Design the front cross-member of a spot welding gun. Origin: the fixed arm's axis; Y toward the transformer, Z sideways.

- Behind: an actuator at Y −105, with a 70 mm nose that passes forward and four M8 threads on a 78 square in its 100 mm flange.
- In front: an insulated arm holder, held by four M10 screws at Y −20 and 45, Z ±46.
- Through the middle: a water fitting, 36 across, which must not touch.
- Sides: two plates 170 apart, each with M8 screws at Y −105, −45, 0 and 30, and 8 mm dowels at −85 and 15.

The transformer's potted front, level with this part, begins at Y 74. Its main body begins at Y 22 and stands 1 mm behind this part's back face, so no screw may come out there. The weld pushes the actuator back with 6 kN and pulls the arm forward equally, so this part carries the couple. Water and spatter reach it. 3,000 a year.

Actuator and arm pull against each other 105 mm apart, so the part is a plate in bending. At the holder's lower screws the moment is 6,000 × 85 = 510 N m. With the holes taken out, 132 mm of width remains there, and 25 mm thickness gives 37 MPa. Aluminium 6061-T6 carries that easily and saves mass at the end of a robot.

The plate is milled from stock, 170 wide and 230 high. Its lower corners are cut away to the actuator's 100 mm width. A 70 mm bore centres the actuator's nose, and its screws pass through from the front.

The hole round the water fitting is 44 mm, which leaves 4 mm of air as insulation. The M10 threads run right through, but their screws are 70 mm long and clamp 49, so they reach 21 mm in and end 4 mm short of the back face. The edges are tapped for the side plates, and the dowel holes are reamed together with them.

The model, in build123d:

```python
"""Gun front."""

import math
from collections import namedtuple
from build123d import *

Bolts = namedtuple("Bolts", "plane points m length grip washer", defaults=[0])  # the face under the heads, places on it, thread, length, thickness clamped, the washer's share of that


def up(z, x=0, y=0):
    return Plane((x, y, z), (1, 0, 0), (0, 0, 1))


def down(z, x=0, y=0):
    return Plane((x, y, z), (1, 0, 0), (0, 0, -1))


def front(x, y=0, z=0):
    return Plane((x, y, z), (0, 1, 0), (1, 0, 0))


def corners(width, height):
    return [(width / 2, height / 2), (-width / 2, height / 2), (-width / 2, -height / 2), (width / 2, -height / 2)]


def washered(bolts):
    """The same screws with a washer under each head."""
    thick = WASHERS[bolts.m][2]
    return bolts._replace(plane=bolts.plane.offset(thick), grip=bolts.grip + thick, washer=thick)


PITCH = {3: 0.5, 4: 0.7, 5: 0.8, 6: 1, 8: 1.25, 10: 1.5, 12: 1.75, 16: 2, 20: 2.5, 30: 2}
CLEARANCE = {3: 3.4, 4: 4.5, 5: 5.5, 6: 6.6, 8: 9, 10: 11, 12: 13.5, 16: 17.5, 20: 24}
COUNTERBORE = {4: 8, 5: 10, 6: 11, 8: 15, 10: 18, 12: 20, 16: 26}
WASHERS = {5: (5.7, 9, 1), 10: (10.5, 20, 2), 12: (13, 24, 3)}  # bore, outside, thickness; the first seals, the others are hardened, under heads that bear on aluminium or insulation
LEAD_IN = 0.8
DOWEL_REAM = 0.02
GUN_WIDE = 170
GUN_CHEEK = 8
GUN_LOW, GUN_TOP, GUN_FRONT = -160, 70, (175, 200)
ELECTRODE_Y = -105
FRONT_HOLES = [(sum(GUN_FRONT) / 2, y) for y in (-105, -45, 0, 30)]
GUN_DOWEL = (8, 20)
FRONT_DOWELS = [(sum(GUN_FRONT) / 2, y) for y in (-85, 15)]
ACTUATOR = 100
ACTUATOR_NOSE = 70
ACTUATOR_BOLTS = Bolts(front(GUN_FRONT[1], ELECTRODE_Y), corners(78, 78), 8, 40, GUN_FRONT[1] - GUN_FRONT[0])
INSULATOR, HOLDER_FOOT, SLEEVE = 4, 40, (13, 21, 3)  # the bushes: outside, collar, its height
ARM_ROOT = GUN_FRONT[1] + INSULATOR
HOLDER_SEAT = front(ARM_ROOT + HOLDER_FOOT)
HOLDER_BOLTS = washered(Bolts(HOLDER_SEAT.offset(SLEEVE[2]), [(y, z) for y in (-20, 45) for z in (46, -46)], 10, 70, INSULATOR + HOLDER_FOOT + SLEEVE[2]))
HEADER_D = 36


def belt(circles):
    """The outline that runs anticlockwise round circles (x, y, radius); a negative radius is a hollow."""
    normals = [math.atan2(b[1] - a[1], b[0] - a[0]) - math.acos((a[2] - b[2]) / math.dist(a[:2], b[:2])) for a, b in zip(circles, circles[1:] + circles[:1])]
    at = lambda c, angle: (c[0] + c[2] * math.cos(angle), c[1] + c[2] * math.sin(angle))
    edges = []
    for k, circle in enumerate(circles):
        come, go = normals[k - 1], normals[k]
        if circle[2]:
            turn = (go - come) % math.tau - (math.tau if circle[2] < 0 else 0)
            edges.append(Edge.make_three_point_arc(at(circle, come), at(circle, come + turn / 2), at(circle, go)))
        edges.append(Edge.make_line(at(circle, go), at(circles[(k + 1) % len(circles)], go)))
    return Face(Wire(edges))


def outline(points):
    """A polygon; a third number rounds that corner."""
    if sum(a[0] * b[1] - a[1] * b[0] for a, b in zip(points, points[1:] + points[:1])) < 0:
        points = points[::-1]
    circles = []
    for k, point in enumerate(points):
        here, radius = Vector(point[:2]), point[2] if len(point) > 2 else 0
        come, go = (here - Vector(points[k - 1][:2])).normalized(), (Vector(points[(k + 1) % len(points)][:2]) - here).normalized()
        if radius:
            here += (go - come).normalized() * radius / math.cos(math.radians(come.get_angle(go)) / 2)
        circles.append((here.X, here.Y, math.copysign(radius, come.cross(go).Z)))
    return belt(circles)


def slab(plane, sketch, height, draft=0, edge=0, both=False, mode=Mode.ADD):
    """A sketch raised from the plane (or sunk, if height is negative), with draft, and with its far edge or both edges rounded."""
    with BuildPart(mode=Mode.PRIVATE) as block:
        extrude(sketch, abs(height), dir=(0, 0, 1), taper=draft)
        if edge:
            ends = block.faces().filter_by(Plane.XY).sort_by(Axis.Z)
            fillet(ends[-1].edges() + (ends[0].edges() if both else []), edge)
    add(plane.location * (block.part if height > 0 else block.part.mirror(Plane.XY)), mode=mode)


FEATURES = []


def note(kind, label, **sizes):
    FEATURES.append(dict(kind=kind, label=label, **sizes))


def holes(plane, points, profile):
    tool = Solid.revolve(Plane.XZ * outline([(0, profile[0][1]), *profile, (0, profile[-1][1])]), 360, Axis.Z)
    add([plane.location * Pos(*point) * tool for point in points], mode=Mode.SUBTRACT)


def bored(label, plane, diameter, depth, rough=0, above=0, lead=LEAD_IN):
    """A seat with a flat floor, opened from a rough hole."""
    note("bore", label, plane=plane, d=diameter, depth=depth, rough=rough, above=above, lead=lead)
    mouth = [(diameter / 2, -lead), (diameter / 2 + lead, 0)] if lead else [(diameter / 2, above)]
    holes(plane, [(0, 0)], [(diameter / 2, -depth), *mouth])


def drilled(label, plane, points, diameter, depth, above=0, ream=False):
    note("drill", label, plane=plane, points=points, d=diameter, depth=depth, above=above, ream=ream)
    holes(plane, points, [(diameter / 2, -depth), (diameter / 2, above)])


def sunk(label, plane, points, diameter, above):
    """Counterbores or spot faces whose floor is the plane."""
    note("sink", label, plane=plane, points=points, d=diameter, above=above)
    holes(plane, points, [(diameter / 2, 0), (diameter / 2, above)])


def tapped(label, plane, points, m, depth, pitch=None, drill=None):
    pitch = pitch or PITCH[m]
    drill = drill or depth + 2 * pitch
    note("tap", label, plane=plane, points=points, m=m, pitch=pitch, depth=depth, drill=drill)
    holes(plane, points, [((m - pitch) / 2, -drill), ((m - pitch) / 2, -depth), (m / 2, -depth), (m / 2, 0)])


def cleared(label, bolts, sink=0, beyond=1):
    seat = bolts.plane.offset(-bolts.washer)
    if sink:
        sunk(label, seat, bolts.points, WASHERS[bolts.m][1] + 2 if bolts.washer else COUNTERBORE[bolts.m], sink)
    drilled(label, seat, bolts.points, CLEARANCE[bolts.m], bolts.grip - bolts.washer + beyond)


def threaded_for(label, bolts, through=0):
    depth = through + 2 * PITCH[bolts.m] if through else bolts.length - bolts.grip + max(2, math.ceil(1.5 * PITCH[bolts.m]))
    tapped(label, bolts.plane.offset(-bolts.grip), bolts.points, bolts.m, depth)


def profiled(plane, sketch, thickness):
    """A plate milled all round, under the plane."""
    note("profile", "outline", plane=plane, sketch=sketch, depth=thickness)
    slab(plane, sketch, -thickness)


def cheek_bolts(points):
    return [Bolts(side(sign * (GUN_WIDE / 2 + GUN_CHEEK)), [(x, sign * y) for x, y in points], 8, 25, GUN_CHEEK) for side, sign in ((up, 1), (down, -1))]


def cheek_dowels(points):
    for side, sign in ((up, 1), (down, -1)):
        drilled("cheek's dowels", side(sign * GUN_WIDE / 2), [(x, sign * y) for x, y in points], GUN_DOWEL[0] - DOWEL_REAM, GUN_DOWEL[1] - GUN_CHEEK + 1, ream=True)


def cheek_threads(points):
    for bolts in cheek_bolts(points):
        threaded_for("cheek", bolts)


thick, side = GUN_FRONT[1] - GUN_FRONT[0], [(GUN_TOP, GUN_WIDE / 2, 12), (GUN_LOW + 32, GUN_WIDE / 2, 20), (GUN_LOW, ACTUATOR / 2, 20)]
with BuildPart() as plate:
    profiled(front(GUN_FRONT[1]), outline(side + [(y, -z, r) for y, z, r in side[::-1]]), thick)
    bored("actuator", front(GUN_FRONT[1], ELECTRODE_Y), ACTUATOR_NOSE, thick + 1)
    cleared("actuator screws", ACTUATOR_BOLTS)
    bored("room round the water header", front(GUN_FRONT[1]), HEADER_D + 8, thick + 1)
    threaded_for("arm holder", HOLDER_BOLTS, thick)
    cheek_threads(FRONT_HOLES)
    cheek_dowels(FRONT_DOWELS)

result = plate.part
```
